Design the cushion that stiffens a prosthetic foot's toe spring as the toe bends up. It fills the gap between the ankle's nose and the spring, and must not click or fall out.

From the point where the leg's axis meets the spring's top (x forward, z up):
- the nose's underside passes z = 5.2 at x = 0 and falls 6.5 degrees forward;
- the spring's top passes through the datum and falls 18 degrees forward;
- two blind 5 mm holes, 4.5 mm deep, go up into the nose at x = 13, y = ±10.5;
- a steel foot, 26 × 21.5 mm with 9 mm corners, is centred on the axis with its underside at z = 5.8.

Stay ahead of x = 0 and inside the nose's round end, 20.5 mm in radius about x = 1. Expect about 4.1 kN at each step, once a second, for two million steps, wet, at -40 to +40 °C. We build 1,000 feet a year.

About 4.1 kN must spread over a small gap without metal touching carbon. I mould the pad in TPU of 95 Shore A. It is about 17 × 30 mm at its back and tapers 7 degrees a side, which leaves some 340 mm² flat on the spring: about 12 MPa.

Its two faces follow the nose and the spring, so it grows from about 6 mm thick at the rear to 9 at the front. The sole is 0.3 mm oversize and stays in contact at rest, so it does not click. A raised step reaches the steel foot, which stands higher than the nose, so that this area is backed too.

Two pegs hold it without glue. They are 5.2 mm with 5.6 mm barbs in 5 mm holes, and a 2.4 mm core lets them give as they go in. A land on the rear side takes a 6 × 2.7 mm gate, large enough to feed the thick pad while it shrinks.

The model, in FreeCAD:

```python
"""Front bumper. Its origin is on the nose's underside, 9.8 mm ahead of the brief's datum and 4.08 mm above it; the axes point the same way."""

import FreeCAD as App
import Part
from FreeCAD import Vector
from math import radians, sqrt, tan

SEAT_SLOPE = 18
DOME_Z = 26.6
NOSE_Z = 5.2
NOSE_SLOPE = 6.5
SHANK_H = 15.8
FOOT_L = 26
FOOT_W = 21.5
FOOT_R = 9
FOOT_H = 5
FOOT_Z = DOME_Z - SHANK_H - FOOT_H
FRONT_PAD_X, FRONT_PAD_L, FRONT_PAD_W, FRONT_PAD_R, FRONT_PAD_TAPER = 9.8, 17.2, 30.5, 8, 7
FRONT_PAD_SQUEEZE = 0.3  # it stays on the spring, and so does not click
PAD_EDGE_R = 1
FRONT_PAD_INSET = 1  # round the step that bears on the steel foot
GATE_W, GATE_H = 6, 2.7  # a gate that feeds the thick pad while it shrinks
PEG_H = 4
FRONT_PEG_X = 13
FRONT_PEG_Y = 10.5
PEG_D, BARB_D, BARB_H, BARBS, PEG_TIP_D = 5.2, 5.6, 1.2, 2, 4.4  # their barbs bite in the hole
PEG_CORE_D = 2.4
FRONT_CORE_H = 7
SEAT = App.Placement(Vector(0, 0, 0), App.Rotation(Vector(0, 1, 0), SEAT_SLOPE))
NOSE_TURN = App.Rotation(Vector(0, 1, 0), NOSE_SLOPE)
NOSE = App.Placement(NOSE_TURN.multVec(Vector(0, 0, NOSE_Z)), NOSE_TURN)
FRONT_PAD_Z, FRONT_PEG_Z = (NOSE_Z - x * tan(radians(NOSE_SLOPE)) for x in (FRONT_PAD_X, FRONT_PEG_X))
FRONT_PEGS = [(FRONT_PEG_X - FRONT_PAD_X, y, FRONT_PEG_Z - FRONT_PAD_Z) for y in (-FRONT_PEG_Y, FRONT_PEG_Y)]


def rounded_rectangle(length, width, radius, z=0):
    """Wire of a rectangle with round corners, centred on the Z axis."""
    x, y, r = length / 2, width / 2, radius
    d = r * (1 - sqrt(0.5))
    corners = [
        ((x - r, -y), (x - d, -y + d), (x, -y + r)),
        ((x, y - r), (x - d, y - d), (x - r, y)),
        ((-x + r, y), (-x + d, y - d), (-x, y - r)),
        ((-x, -y + r), (-x + d, -y + d), (-x + r, -y)),
    ]
    corners = [[Vector(px, py, z) for px, py in corner] for corner in corners]
    edges = []
    for k, corner in enumerate(corners):
        edges.append(Part.LineSegment(corners[k - 1][2], corner[0]).toShape())
        edges.append(Part.Arc(*corner).toShape())
    return Part.Wire(edges)


def foot_plan(out=0):
    """Plan of the steel foot, so much larger all round."""
    return Part.Face(rounded_rectangle(FOOT_L + 2 * out, FOOT_W + 2 * out, FOOT_R + out))


def peg():
    r, foot = PEG_D / 2, PEG_H - BARBS * BARB_H
    barbs = [corner for k in range(BARBS) for corner in ((r, foot + k * BARB_H), (BARB_D / 2, foot + k * BARB_H))]
    points = [(0, -1), (r, -1), *barbs, (PEG_TIP_D / 2, PEG_H), (0, PEG_H), (0, -1)]
    profile = Part.Face(Part.makePolygon([Vector(x, 0, z) for x, z in points]))
    return profile.revolve(Vector(0, 0, 0), Vector(0, 0, 1), 360)


def limiter(length, width, corner, taper, top, bottom, pegs, cored):
    """A tapered pad between two planes, which hangs by two barbed pegs."""
    inset = width * tan(radians(taper))
    pad = Part.makeLoft([
        rounded_rectangle(length, width, corner, PEG_H / 2),
        rounded_rectangle(length - 2 * inset, width - 2 * inset, corner - inset, PEG_H / 2 - width),
    ], True, True)
    above = Part.makeBox(4 * width, 4 * width, width, Vector(-2 * width, -2 * width, 0))
    below = Part.makeBox(4 * width, 4 * width, width, Vector(-2 * width, -2 * width, -width))
    pad = pad.cut(above.transformed(top.toMatrix())).cut(below.transformed(bottom.toMatrix()))
    sole = min(pad.Faces, key=lambda f: f.CenterOfMass.z)
    pad = pad.makeFillet(PAD_EDGE_R, sole.Edges)
    barbed = peg()
    pad = pad.multiFuse([barbed.translated(Vector(*p)) for p in pegs]).removeSplitter()
    # The pegs are cored, to give as they go in
    core_r = PEG_CORE_D / 2
    for x, y, z in pegs:
        pad = pad.cut(Part.makeCone(core_r - cored * tan(radians(1)), core_r, cored, Vector(x, y, z + PEG_H - cored)))
    return pad


def make_front_bumper():
    to_pad = App.Placement(Vector(-FRONT_PAD_X, 0, -FRONT_PAD_Z), App.Rotation())
    top = to_pad * NOSE
    bottom = to_pad * SEAT * App.Placement(Vector(0, 0, -FRONT_PAD_SQUEEZE), App.Rotation())
    pad = limiter(FRONT_PAD_L, FRONT_PAD_W, FRONT_PAD_R, FRONT_PAD_TAPER, top, bottom, FRONT_PEGS, FRONT_CORE_H)
    # Step that bears on the steel foot
    plan = Part.Face(rounded_rectangle(FRONT_PAD_L - 2 * FRONT_PAD_INSET, FRONT_PAD_W - 2 * FRONT_PAD_INSET, FRONT_PAD_R - FRONT_PAD_INSET))
    foot = foot_plan(-FRONT_PAD_INSET).translated(Vector(-FRONT_PAD_X, 0, 0))
    step = plan.extrude(Vector(0, 0, -PEG_H)).common(foot.extrude(Vector(0, 0, -PEG_H)))
    step = step.translated(Vector(0, 0, FOOT_Z - FRONT_PAD_Z))
    # Land on its back, where the gate is cut off
    back = min(pad.Edges, key=lambda e: e.CenterOfMass.x).CenterOfMass
    along = top.Rotation.multVec(Vector(GATE_H, 0, 0))
    side = Vector(0, GATE_W / 2, 0)
    corners = [back - side, back + along - side, back + along + side, back + side]
    land = Part.Face(Part.makePolygon(corners + corners[:1])).extrude(Vector(0, 0, -GATE_H))
    return pad.fuse(step).removeSplitter().fuse(land).removeSplitter()


result = make_front_bumper()
Part.show(result)
```
